Users write a bottle's contents on a plate that slides down into the side of a screw cap and must come out again by finger. The pocket's floor is a curve of 24.2 mm radius, 20.6 mm high from its foot; grooves at both sides are 1.0 mm wide there, span 46° in all and open at the top, behind ribs that leave 16.5 to 17 mm in view. A dimple 2.8 mm wide and 0.6 mm deep lies in the floor 4 mm above the foot. The plate sees hand force and splashes of solvent, at 5,000 a year.

It needs a light, even plate that can flex a little over a catch, so it is polypropylene from a two-plate mould.

The plate is 0.8 mm thick in the 1.0 mm groove, which leaves 0.2 mm to slide. At 18.2 mm wide it reaches 0.5 to 0.8 mm behind each rib and cannot fall outward. Its 20.6 mm height ends level with the pocket's floor.

A 0.5 mm pip on the back drops into the dimple. Its flanks rise at only 30°, so a finger can push the plate out again; the force is estimated at 4 N and still to be tested. The faces lean slightly with height, as the pocket does.

The model, in CadQuery:

```python
"""Label plate."""

from math import radians, tan
import cadquery as cq

BORE_DRAFT = tan(radians(0.6))
COLLAR_R = 27.3
LABEL_R, LABEL_T, LABEL_H = 24.2, 0.8, 20.6
LABEL_W = 18.2
POCKET_ANGLE = 46
PIP_D = 0.9
PIP_H = 0.5
PIP_RAMP = 30
PIP_Z = 4

top_r = LABEL_R - BORE_DRAFT * LABEL_H
label = (
    cq.Workplane("XZ")
    .polyline([(LABEL_R, 0), (LABEL_R + LABEL_T, 0), (top_r + LABEL_T, LABEL_H), (top_r, LABEL_H)])
    .close()
    .revolve(POCKET_ANGLE, (0, 0, 0), (0, 1, 0))
    .rotate((0, 0, 0), (0, 0, 1), -POCKET_ANGLE / 2)
    .intersect(cq.Workplane("XY").box(2 * COLLAR_R, LABEL_W, 3 * LABEL_H))
)
pip = (
    cq.Workplane("YZ", origin=(LABEL_R - PIP_H, 0, PIP_Z))
    .circle(PIP_D / 2)
    .extrude(PIP_H + LABEL_T / 2, taper=PIP_RAMP - 90)
)

result = label.union(pip)
```
